A drone stands on two legs that crews remove by hand. We need the socket that holds the left one to the body, 100 a year.

The body's side wall is upright, and its belly edge slopes 13° down toward the tail and is rounded to a 12 mm radius. Measured toward the tail along that edge, as if it were sharp, and above it, M4 screws go into the frame at -30 and 24, both 30 mm up. A third M4 position, at 6 and 17 mm up, can be reached from inside.

The leg is a carbon strut, 22 mm outside and 20 mm inside, splayed 34°. Its axis meets the wall's plane at 9.5, 1 mm below the edge, and it ends 17 mm short of that. The end has two notches, 4.2 mm wide and 6 mm deep. Two 4.2 mm holes, fore and aft, lie 37.5 mm below it. Notches and holes lie in the plane of strut and skid, and the skid's front toes out 4°. A hand collar with a 28 x 3 trapezoidal thread and a 10° cone closes over the socket.

Standing, the skid carries 78 N, 147 mm out from the wall. Landings add to that.

Flange, splayed barrel, thread and gripping jaws point in different directions, so I print them as one piece in PA12 powder. Paint is kept off thread, cone and bore.

The nose is a collet: two crossing slits, 1.2 mm wide, make four jaws, and the collar's cone closes them on the strut. Studs 0.8 mm high on two jaws click into the strut's holes, so the leg hangs on before the collar is tightened. A 4 mm cross pin in the notches stops it twisting.

The skid's load, 78 N x 147 mm = 11.5 N m, pries the flange's lower edge off the wall. The upper screws have only 15 mm of leverage against that. The barrel covers the third position from outside, so its screw comes from within, into a barrel nut. It sits 28 mm below the flange's top edge and would carry about 410 N if it held alone.

The flange is 8 mm thick, and a rounded shoulder joins it to the barrel round the belly's edge.

The part in CadQuery (millimetres):

```python
"""Left leg socket, drawn in its place on the drone: +x is the drone's left, +y is aft, z = 0 is the ground.
The wall is at x = 63. The belly's edge is at z = 234 where y = 0, and places along it are measured from there."""

import math
import cadquery as cq

HALF = 63
EDGE_R = 12
BELLY_Z, BELLY_SLOPE = 234, 13  # the belly at y = 0
M4_CLEAR = 4.5
GLUE_GAP = 0.1
NOTCH_L = 6
KEY_W = 4
SKID_X = 210
SKID_Z = 13
SKID_TOE = 4
LEG_Y = 9
LEG_SPLAY = 34
LEG_D = 22
LEG_BORE = 20
LEG_END = 246
COLLAR_START = 203
COLLAR_END = 229
LEG_SOCKET_END = 292
LEG_SOCKET_R = 21
COLLET_D, COLLET_PITCH, COLLET_THREAD, COLLET_TIP, COLLET_CONE, COLLET_SLIT = 28, 3, 214, 205, 10, 1.2  # the collar's cone closes four jaws on the strut
COLLET_DEPTH, COLLET_PLAY, COLLAR_RIDGE = 1.1, 0.2, 214.7  # a trapezoidal thread, sintered with the pieces
COLLAR_TRAVEL, SOCKET_NOSE_R = 4, 15.7  # what is left of the collar's travel closes the jaws by 1.4 more; its skirt covers the gap
JAW_STUD_Z = 208.5
JAW_STUD_H = 0.8
JAW_STUD_D = 3.8
LEG_SCREWS, LEG_SCREW_H, LEG_FLANGE, LEG_FLANGE_H, LEG_GRIP = (-30, 24), 30, 8, 30, 5.4
LEG_SHOULDER_R, LEG_SHOULDER = 19, [(59.5, 2, 25), (66, 9.5, -2)]  # where the socket grows out of its flange, measured along the belly and above it
LEG_TIE_Y = 6
LEG_TIE_H = 17
LEG_KEY_L = 30
BARREL_NUT_D, BARREL_NUT_L, BARREL_NUT_DEPTH = 8, 20, 8.5


def sin(angle):
    return math.sin(math.radians(angle))


def cos(angle):
    return math.cos(math.radians(angle))


def tan(angle):
    return math.tan(math.radians(angle))


BELLY = cq.Location((0, 0, BELLY_Z), (-BELLY_SLOPE, 0, 0))
SIDES = (1, -1)


def at(frame, x=0, y=0, z=0):
    return cq.Vector((frame * cq.Location((x, y, z))).toTuple()[0])


def leg_frame():
    """Where strut and skid meet, z up the strut, x outward."""
    return cq.Location((SKID_X, LEG_Y, SKID_Z), (0, -LEG_SPLAY, 0))


def strut_frame():
    """Where strut and skid meet, z up the strut, y aft in the plane of strut and skid."""
    along = cq.Vector(-sin(SKID_TOE), cos(SKID_TOE), 0)
    strut = cq.Vector(-sin(LEG_SPLAY), 0, cos(LEG_SPLAY))
    return cq.Location(cq.Plane((SKID_X, LEG_Y, SKID_Z), along.cross(strut), strut))


def side_frame(y, z):
    """On the side wall, z outward, y up."""
    return BELLY * cq.Location((HALF, y, z), (90, 0, 90))


def turned(points):
    """A solid of revolution from (radius, place along the axis) points."""
    return cq.Workplane("XZ").polyline(points).close().revolve(360, (0, 0, 0), (0, 1, 0)).val()


def peg(frame, d, start, end):
    """A cylinder along a frame's z."""
    return cq.Solid.makeCylinder(d / 2, end - start, cq.Vector(0, 0, start)).moved(frame)


def skin():
    """The body around the socket: its side walls, its belly and the rounded edges between them."""
    body = cq.Workplane("XY").box(2 * HALF, 200, 200, centered=(True, True, False))
    return body.edges("|Y and <Z").fillet(EDGE_R).val().moved(BELLY)


def collet_r(z):
    return LEG_D / 2 + 0.9 + (z - COLLET_TIP) * tan(COLLET_CONE)


def collet_ridge(first, turns, play=0):
    """The collar's thread from a height along the strut, one solid a turn; with play, the socket's groove."""
    inner, outer = COLLET_D / 2 - COLLET_DEPTH + COLLET_PLAY - play, COLLET_D / 2 + 0.5
    crest, root = 0.4 + play, 0.4 + play + (outer - inner) * tan(15)
    turn = (
        cq.Workplane("XZ")
        .polyline([(inner, -crest), (outer, -root), (outer, root), (inner, crest)])
        .close()
        .sweep(cq.Wire.makeHelix(COLLET_PITCH, COLLET_PITCH, inner), isFrenet=True)
        .val()
    )
    angle = 360 * first / COLLET_PITCH
    return [turn.moved(cq.Location((0, 0, first + k * COLLET_PITCH), (0, 0, angle))) for k in range(turns)]


def barrel_nut_frame():
    """On the tie screw's axis, z aft along the belly."""
    return BELLY * cq.Location((HALF + BARREL_NUT_DEPTH, LEG_TIE_Y, LEG_TIE_H), (-90, 0, 0))


def leg_key_frame():
    """z aft along the dowel that lies in the strut's notches."""
    return strut_frame() * cq.Location((0, 0, LEG_END - NOTCH_L / 2), (-90, 0, 0)) * cq.Location((0, 0, -LEG_KEY_L / 2))


def jaw_bore():
    """The room between the jaws, along the strut, with a dent for each jaw's stud."""
    bore = cq.Workplane("XY", origin=(0, 0, COLLAR_START)).circle(LEG_D / 2 - 0.02).extrude(COLLET_THREAD - COLLAR_START)
    stud = turned([(0, -JAW_STUD_H), (JAW_STUD_D / 2 - JAW_STUD_H, -JAW_STUD_H), (JAW_STUD_D / 2, 0), (JAW_STUD_D / 2, 0.5), (0, 0.5)])
    for side in SIDES:
        jaw = cq.Location((0, 0, JAW_STUD_Z), (side * 90, 0, 0)) * cq.Location((0, 0, LEG_D / 2))
        bore = bore.cut(stud.moved(jaw))
    return bore.val()


def leg_socket():
    """The left one, without its thread. It bolts through the hull's side to the frame, and wraps the chine; its nose is a collet for the strut."""
    leg = leg_frame()
    part = (
        cq.Workplane(cq.Plane(side_frame(sum(LEG_SCREWS) / 2, LEG_SCREW_H)))
        .rect(LEG_SCREWS[1] - LEG_SCREWS[0] + 16, LEG_FLANGE_H)
        .extrude(LEG_FLANGE)
        .edges("|X").fillet(6)
        .faces(">X").edges().fillet(3)
    )
    socket = turned([
        (0, COLLET_TIP),
        (collet_r(COLLET_TIP), COLLET_TIP),
        (collet_r(COLLET_THREAD), COLLET_THREAD),
        (COLLET_D / 2, COLLET_THREAD),
        (COLLET_D / 2, COLLAR_END),
        (SOCKET_NOSE_R, COLLAR_END),
        (SOCKET_NOSE_R, COLLAR_END + COLLAR_TRAVEL + 2),
        (LEG_SOCKET_R - 2.5, LEG_SOCKET_END - 25),
        (LEG_SOCKET_R, LEG_SOCKET_END),
        (0, LEG_SOCKET_END),
    ])
    part = part.union(socket.moved(leg))

    top, foot = (at(BELLY, *point) for point in LEG_SHOULDER)
    shoulder = foot - top
    part = part.union(cq.Solid.makeSphere(LEG_SHOULDER_R, top, shoulder, -90, 0))
    part = part.union(cq.Solid.makeCone(LEG_SHOULDER_R, LEG_SHOULDER_R - 2, shoulder.Length, top, shoulder))
    part = part.cut(skin())

    part = part.cut(jaw_bore().moved(strut_frame()))
    part = part.cut(peg(leg, LEG_D + 2 * GLUE_GAP, COLLET_THREAD - 2, LEG_END))
    part = part.cut(peg(leg, LEG_BORE - 4, LEG_END, LEG_END + 10))

    slit = (
        cq.Workplane("XY", origin=(0, 0, COLLAR_START))
        .box(60, COLLET_SLIT, COLLAR_END - 4 - COLLAR_START, centered=(True, True, False))
        .val()
    )
    for turn in (45, 135):
        part = part.cut(slit.moved(leg * cq.Location((0, 0, 0), (0, 0, turn))))

    for y in LEG_SCREWS:
        frame = side_frame(y, LEG_SCREW_H)
        part = part.cut(peg(frame, M4_CLEAR, -1, LEG_GRIP)).cut(peg(frame, 8, LEG_GRIP, LEG_FLANGE + 2))

    part = part.cut(peg(leg_key_frame(), KEY_W + GLUE_GAP, 0, LEG_KEY_L + 5))
    part = part.cut(peg(barrel_nut_frame(), BARREL_NUT_D + 2 * GLUE_GAP, -BARREL_NUT_L / 2, 40))
    return part.cut(peg(side_frame(LEG_TIE_Y, LEG_TIE_H), M4_CLEAR, -1, BARREL_NUT_DEPTH + 7))


part = leg_socket()
for groove in collet_ridge(COLLAR_RIDGE - 2.5 * COLLET_PITCH, 7, COLLET_PLAY):
    part = part.cut(groove.moved(strut_frame()))

result = part
```
